- Ties a hip pitch drive to the pelvis of a 40 kg walking robot. Two per robot, 200 a year.
- Datum: the drive's output face, on its axis.
- The drive is Ø82 and 64 long. It is held by its back: six M3 screws and four Ø3 dowels on Ø77. Its plugs need an opening 11 wide, from the axis to 27 on one side.
- Two upright pelvis plates, 6 thick, stand 89 apart, one to each side of the axis.
- The axis slopes 30°, inner end up. The output face's centre is 81.5 from the robot's midplane, which the seat may not cross, since its twin stands beyond.
- A level deck lies over the inner ends of both seats. Its underside is 69.6 above the output face's centre, and it reaches to 42.5 from the midplane.
- The hip link turns right in front of the output face.
- Loads: 133 N m about the drive's axis, and 133 N m about the robot's fore-and-aft axis.
- The mouth stays visible.

A cup holds the drive by its back and steadies it along its length. The bore is Ø82.1, the floor 5.5 thick and the wall 3 thick. The cup ends 0.5 behind the output face, clear of the link.

Towards the back it grows into a foot with two flats, 89 apart and 55 wide, that fit between the pelvis plates. Each flat has four M4 threads, 42 by 11 apart. The fore-and-aft moment puts 66.5 / (4 × 0.0217) = 770 N across each screw, and the threads have 9 mm of metal before they break into the bore. The moment about the drive's axis adds 133 / (0.089 × 4) = 370 N along the flat, which makes 930 N across the worst screw.

Screws alone don't hold this: a countersunk M4 of class 10.9 clamps with about 4,800 N, and at a friction of 0.15 that holds 720 N, so at peak load the seat could slip between the plates. Each flat therefore takes two Ø5 x 10 dowels, 14 to each side of the axis and 53.5 behind the output face, pressed 4.5 deep. Each dowel carries 2,500 N with 130 MPa of shear, and the screws only clamp. The metal there is 5.1 thick at its thinnest, too little for a blind reamed hole, so the dowels' holes run through into the bore.

The joint depends on matching holes in the pelvis plates. I ask the plates' designer for a Ø5.06 hole right through over each dowel. The dowels are driven in through these to 0.5 under the plate's outer face, and no further: there they clear the drive by at least 0.6.

Left round, the foot's lower inner edge would cross the midplane by 0.7. I trim it at 39 from the axis, 4 deep, which leaves 1.8 to the midplane. The opposite edge would run into the deck by 1; trimmed alike, it passes 1.1 under it. A slot through the floor lets the plugs in.

It is milled from a 7075 block: first the foot, then, held by it, the cup. Silver anodising suits the visible mouth.

CAD program (OpenSCAD, mm):

```openscad
// Hip seat. The cup that holds a hip pitch drive; its mouth shows between the pelvis and the hip.
//
// z = 0 is the drive's output face, and the drive lies below it. In the robot +x points up and outward, and the plugs lie on that side.

$fn = 192;
eps = 0.01;

PIN_PRESS = 0.02;  // interference of a dowel in its seat
PIN_PLAY = 0.06;
LEAD = 0.4;  // lead-in chamfers
CLEARANCE_M3 = 3.4;

// the drive
d = 82;
length = 64;
rear_pcd = 77;
rear_m = 3;
rear_angles = [45, 90, 135, 225, 270, 315];
key_d = 3;
key_angles = [67, 112, 247, 292];
socket_w = 10;
floor_t = 5.5;

SEAT_D = 89;
SEAT_BOLTS = [for (x = [-21, 21], z = [-59, -48]) [x, z]];
SEAT_BOLT_M = 4;
SEAT_PIN = 5;
SEAT_PINS = [[-14, -53.5], [14, -53.5]];  // the dowels in each flat, which carry the loads into the pelvis plates

r = SEAT_D / 2;
disc_r = r - 0.5;
outer = -length - floor_t;
foot_top = -42;
foot_x = [-28, 27];
corner_r = 2;
blend = 5.5;


// The block with the two flats, blended into the disc about the origin.
module foot() {
    offset(r = corner_r) offset(delta = -corner_r)
        translate([foot_x[0], -r]) square([foot_x[1] - foot_x[0], 2 * r]);
    for (x = foot_x, way = [-1, 1]) {
        cx = x + sign(x) * blend;
        cy = way * sqrt(pow(disc_r + blend, 2) - cx * cx);
        difference() {
            polygon([[0, 0], [cx, cy], [x, cy]]);
            translate([cx, cy]) circle(blend);
        }
    }
}

module bore() {
    bore_r = d / 2 + 0.05;
    rotate_extrude()
        polygon([
            [0, -0.5 + eps], [bore_r + LEAD, -0.5 + eps], [bore_r + LEAD, -0.5],
            [bore_r, -0.5 - LEAD], [bore_r, -length], [0, -length]
        ]);
}

// A clearance hole through the floor; the countersink takes the ISO 10642 head.
module rear_screw() {
    hole_r = CLEARANCE_M3 / 2;
    head = 1.12 * rear_m;
    rotate_extrude()
        polygon([
            [0, -eps], [head, -eps], [head, 0], [hole_r, head - hole_r],
            [hole_r, floor_t + eps], [0, floor_t + eps]
        ]);
}

// A round-ended slot along x.
module slot(width, long, h) {
    linear_extrude(h) hull() {
        circle(d = width);
        translate([long, 0]) circle(d = width);
    }
}

// A hole in a flat, from the flat in to y.
module side_hole(hole_d, x, y, z, way) {
    translate([x, way * y, z]) rotate([-90 * way, 0, 0])
        cylinder(d = hole_d, h = r - y + eps);
}


difference() {
    union() {
        translate([0, 0, outer]) cylinder(r = disc_r, h = -0.5 - outer);
        translate([0, 0, outer]) linear_extrude(foot_top - outer) foot();
    }

    bore();

    for (way = [-1, 1])
        translate([way > 0 ? 39 : -r - eps, -r, outer - eps])
            cube([r - 39 + eps, 2 * r, 4 + eps]);

    translate([0, 0, outer - eps]) slot(socket_w + 1, 34, floor_t + 2 * eps);

    for (a = rear_angles)
        rotate([0, 0, a]) translate([rear_pcd / 2, 0, outer]) rear_screw();

    // the dowels that take the housing's torque
    for (a = key_angles)
        rotate([0, 0, a]) translate([rear_pcd / 2, 0, outer - eps])
            cylinder(d = key_d + PIN_PLAY, h = floor_t + 2 * eps);

    for (way = [-1, 1]) {
        for (p = SEAT_BOLTS)
            side_hole(SEAT_BOLT_M, p[0], r - 13, p[1], way);
        // reamed through into the bore; the dowels are pressed only 4.5 deep, clear of the drive
        for (p = SEAT_PINS)
            side_hole(SEAT_PIN - PIN_PRESS, p[0], 36, p[1], way);
    }
}
```
